- Leads two hydraulic hoses and one cable over the top of a lift truck's moving mast frame.
- Turns on a fixed 25 mm steel pin between two cheeks 40 mm apart.
- Seen along the pin from mid-gap, the 10 mm hoses run at −12 and +12 mm and the 8 mm cable at 0.
- The lines go up on one side and down on the other, with 200 mm between their centres.
- A steel plate lies over it, its underside 110 mm above the pin's axis.
- Pull of all lines together, counting both sides: 200 N. About 7 rpm while lifting, at rest otherwise.
- Slack lines must not jump out or rub on each other. No greasing up there.
- 200 a year.

Slow turning, a light pull and no grease suit acetal running straight on the pin. The pressure is 200 N / (25 × 39 mm) = 0.2 MPa, so a bearing would add parts for nothing. It is turned from a slice of rod, with a 25.2 mm bore, and is 39 mm wide to leave 1 mm between the cheeks.

Runs 200 mm apart mean that every line's centre must ride at a radius of 100. The hose grooves are therefore 190 mm across at the bottom and the cable's 192. Each groove is 0.6 mm wider than its line. That leaves walls of 2.4 mm between neighbours, enough to keep them from rubbing.

The rims reach 106 mm radius, 4 mm under the plate above. Even the 8 mm cable can't pass through that gap, so the plate keeps slack lines in and no separate guard is needed.

The part in build123d (millimetres):

```python
"""Hose pulley. Its rims run close under the steel plate above, which keeps the lines in their grooves.

Origin: the middle of one end face. z runs along the pin, and mid-gap is at z = 19.5.
"""

from build123d import *

LUG_GAP = 40
PIN_D = 25
PULLEY_R = 100
PULLEY_GROOVES = ((-12, 10), (12, 10), (0, 8))
GROOVE_PLAY = 0.6


class Round(BasePartObject):
    """A cylinder along an axis, from one distance to another."""

    def __init__(self, d, start, end, axis=(0, 0, 1), mode=Mode.ADD):
        super().__init__(Solid.make_cylinder(d / 2, end - start, Plane(Vector(axis) * start, z_dir=axis)), mode=mode)


CUT = Mode.SUBTRACT


def ring(bore, outside, width, edge=0):
    with BuildPart() as piece:
        Round(outside, 0, width)
        Round(bore, 0, width, mode=CUT)
        if edge:
            chamfer(piece.edges().filter_by(GeomType.CIRCLE), edge)
    return piece.part


w = LUG_GAP - 1
with BuildPart() as piece:
    add(ring(PIN_D + 0.2, 2 * PULLEY_R + 12, w, 0.5))
    for y, d in PULLEY_GROOVES:
        with Locations((0, 0, (w - d - GROOVE_PLAY) / 2 + y)):
            add(ring(2 * PULLEY_R - d, 2 * PULLEY_R + 20, d + GROOVE_PLAY), mode=CUT)

result = piece.part
```
